A hand winch has its rope drum, brake and handwheel on one core, a 35 mm tube. Design the flange for the ends of the drum: two per winch, 6,000 a year, preferably one shape for both ends.

Datum is the flange's face toward the rope. The 3.2 mm rope winds two layers deep, out to 23.5 mm radius. At the front its tail must pass through the flange to a stop behind it.

The front flange also carries the handwheel: three radial spokes of 9 mm round bar, their centres 17 mm behind the datum, which together pass 30 Nm from a rim of 202 mm radius. The rear flange has a brake hub, 76 mm in diameter, welded to its back. The brake's band runs on that hub from 29 mm behind the datum and must stay free. Everything is welded, so leave room for a torch.

The spokes arrive 17 mm behind the rope, where a flat disc offers nothing to weld to. A cup does: its floor is the rope's flange, and its wall is a seat for the spokes.

I have it spun from 3 mm S355. At 6,000 a year a simple former is enough. The wall is 27 mm deep and straight from 7 mm on, so a 9 mm spoke has over 5 mm of flat on either side for its weld. At the rear the same depth ends 2 mm short of the brake band.

The outside diameter is 115 mm. That leaves 16.5 mm between the wall and the brake hub for welding, and the flange stands 34 mm above the rope. At the rim's 202 mm radius, 30 Nm is about 50 N on each spoke. The cup's wall is 144.5 mm further in, so each spoke's root also bends with about 7 Nm. That is 100 N/mm² in 9 mm bar, which mild steel bears.

The bore is 35.2 mm, to slip over the core. A 5 mm hole at 24 mm radius lets the rope's tail through, clear of the core. The rear cup has it too, unused, so that one part serves both ends.

The model, in CadQuery:

```python
"""Drum cup."""

import cadquery as cq

CORE_D = 35
CUP_D = 115
CUP_H = 27
CUP_T = 3
CUP_R = 4
CABLE_HOLE = (24, 5)

bend = CUP_R + CUP_T  # outside radius of the bend

cup = (
    cq.Workplane("XZ")
    .moveTo(CORE_D / 2 + 0.1, 0)
    .lineTo(CUP_D / 2 - bend, 0)
    .tangentArcPoint((CUP_D / 2, bend), relative=False)
    .lineTo(CUP_D / 2, CUP_H)
    .lineTo(CUP_D / 2 - CUP_T, CUP_H)
    .lineTo(CUP_D / 2 - CUP_T, bend)
    .tangentArcPoint((CUP_D / 2 - bend, CUP_T), relative=False)
    .lineTo(CORE_D / 2 + 0.1, CUP_T)
    .close()
    .revolve(360, (0, 0, 0), (0, 1, 0))
)

cable_hole = (
    cq.Workplane("XY")
    .moveTo(CABLE_HOLE[0], 0)
    .circle(CABLE_HOLE[1] / 2)
    .extrude(CUP_T)
)

result = cup.cut(cable_hole)
```
